An artificial eye for surgical practice stands on a small column on an optical table. This part is the column's base. Datum: its own centre.

- Table: M6 holes on a 25 mm grid. Use bolts with 12 mm washers, in rows at +25 and −25.
- The column must shift along those rows by at least 2.5 mm either way, to line the eye up with two robot arms, with three bolts kept in one row.
- Column above: a block 40 along the rows and 36 across, drawn down by two M5 screws from below, at ±11 along the rows.
- The underside must lie flat on the table.
- Side force 10 N, 225 mm above the table.
- Two a year.

The eye has to move a little while the table's holes stay put, so the foot gets slots instead of holes. Two slots, 6.6 mm wide and 63 mm long, lie over the rows at ±25 mm. With three bolts in one row, 50 mm from first to last, the foot still shifts 3.5 mm either way.

I mill it from 6061 plate, 68 × 78 × 10 mm. The washers' inner edges lie 19 mm from the centre line and the column's sides 18 mm, so they just clear.

Ten millimetres of plate sinks the M5 heads 5.4 mm from below, which keeps the underside flat and leaves 4.6 mm under them. A side force of 10 N at 225 mm is 2.25 N m; across the 78 mm width, M6 bolts hold that easily. The foot is left bare.

The part in CadQuery (millimetres):

```python
"""Stand foot."""

import cadquery as cq

CLEAR = {2: 2.4, 2.5: 2.9, 3: 3.4, 4: 4.5, 5: 5.5, 6: 6.6}
COUNTERBORE = {2: 4.3, 2.5: 5, 3: 6, 4: 8, 5: 9.5, 6: 11}
SINK = {2: 2.2, 2.5: 2.7, 3: 3.2, 4: 4.4, 5: 5.4, 6: 6.5}

GRID = 25  # optical table, M6
STAND_FOOT = 68, 78, 10
STAND_SLOT = 63
RISER_SCREWS = [(-11, 0), (11, 0)]

foot = (
    cq.Workplane("XY")
    .box(*STAND_FOOT, centered=(True, True, False))
    .edges("|Z")
    .fillet(2)
    .faces(">Z")
    .workplane()
    .pushPoints([(0, -GRID), (0, GRID)])
    .slot2D(STAND_SLOT, CLEAR[6])
    .cutThruAll()
    .faces("<Z")
    .workplane()
    .pushPoints(RISER_SCREWS)
    .cboreHole(CLEAR[5], COUNTERBORE[5], SINK[5])
)

result = foot
```
